Job: carry motion between two gears that stand too far apart to meet, under the wing of a toy console. Quantity: 50,000 a year.

The gear hangs on a fixed stud, 5.4 mm in diameter at its shoulder and narrowing downward by 0.6° a side. Measure downward from the stud's shoulder: the stud ends at 5.6 mm, where an 8 mm flange keeps the gear on. The driving wheel has 22 teeth of module 0.8, 20°, and its teeth lie 0 to 3.3 mm down, with its axis 20.0 mm from the stud. The driven wheel has 28 teeth of the same module, also ending 3.3 mm down, 22.4 mm from the stud. Seen from the stud, the two axes are 146° apart. Tooth force reaches 6 N, and the driving wheel turns at 53 rpm. There is no lubrication. The underside is open toward the table, and small fingers can get there.

Both centre distances give the same answer: 28 teeth of module 0.8. The gear is 5.2 mm high, which leaves 0.2 mm at the shoulder and at the flange. Its teeth are 3.8 mm long and cover the neighbours by 3.1 mm.

Below the teeth sits a 1.4 mm disc, slightly wider than the tooth tips. It covers the mesh on the open side, where fingers could reach it, and it ties the tooth ends together.

Acetal runs dry on the stud, with a 5.6 mm bore for 0.2 mm of play; the bore narrows downward with the stud, so the play is the same at both ends. The two tooth forces load the stud with at most 12 N, which is little for a bearing of this length. A ring-shaped recess from the top leaves a rim and a hub of about 1.6 mm and a floor of 1.6 mm. With even walls the moulded teeth stay round.

The part in CadQuery (millimetres):

```python
"""Side gear, the way up that it hangs: the stud's shoulder lies at z = 22.0, and the brief's depths count down from there."""

import math
import cadquery as cq

WALL = 1.6
DRAFT = 0.6  # degrees
TAPER = math.tan(math.radians(DRAFT))
GEAR_PLAY = 0.2
LEAD = 0.4  # lead-in chamfers
STUD = 5.4
ADDENDUM, DEDENDUM, ROOT_ROUND = 0.85, 1.15, 0.2  # in modules
MEDIUM = 0.8
IDLER_TEETH = 28


def polar(radius, angle):
    return radius * math.cos(math.radians(angle)), radius * math.sin(math.radians(angle))


def tip_d(module, teeth):
    return module * (teeth + 2 * ADDENDUM)


SIDE_GEAR_Z = (16.6, 21.8)


def thinning(module):
    """Half the backlash of a pair."""
    return min(0.15 * module, 0.125)


def involute(angle):
    return math.tan(angle) - angle


def spur(module, teeth, z0, z1):
    """Involute teeth with round roots, the first on +X."""
    pitch, pressure = module * teeth / 2, math.radians(20)
    base, tip, root = pitch * math.cos(pressure), pitch + ADDENDUM * module, pitch - DEDENDUM * module
    foot = root + ROOT_ROUND * module
    middle = (base + tip) / 2

    def half(r):
        return math.degrees(
            (math.pi * module / 2 - thinning(module)) / (2 * pitch)
            + involute(pressure)
            - involute(math.acos(min(base / r, 1)))
        )

    step = 360 / teeth
    profile = cq.Workplane("XY", origin=(0, 0, z0)).moveTo(*polar(foot, -half(foot)))
    for k in range(teeth):
        angle = k * step
        profile = (
            profile.lineTo(*polar(base, angle - half(base)))
            .threePointArc(polar(middle, angle - half(middle)), polar(tip, angle - half(tip)))
            .lineTo(*polar(tip, angle + half(tip)))
            .threePointArc(polar(middle, angle + half(middle)), polar(base, angle + half(base)))
            .lineTo(*polar(foot, angle + half(foot)))
            .threePointArc(polar(root, angle + step / 2), polar(foot, angle + step - half(foot)))
        )
    return profile.close().extrude(z1 - z0)


def turned(*points):
    """A profile in (radius, z), revolved about z."""
    return cq.Workplane("XZ").polyline(points).close().revolve(360, (0, 0), (0, 1))


low, high = SIDE_GEAR_Z
floor = low + WALL
narrowing = (high - floor) * TAPER
seat = (STUD + GEAR_PLAY) / 2

pocket = turned(
    (9 / 2, high),
    (17.5 / 2, high),
    (17.5 / 2 - narrowing, floor),
    (9 / 2 + narrowing, floor),
)

# Round hole with a lead-in at its mouth
bore = turned(
    (0, high),
    (seat + LEAD, high),
    (seat - LEAD * TAPER, high - LEAD),
    (seat - (high - low) * TAPER, low),
    (0, low),
)

gear = (
    cq.Workplane("XY", origin=(0, 0, low))
    .circle((tip_d(MEDIUM, IDLER_TEETH) + 0.2) / 2)
    .extrude(1.4)
    .union(spur(MEDIUM, IDLER_TEETH, low + 1.4, high))
    .cut(pocket)
    .cut(bore)
)

result = gear
```
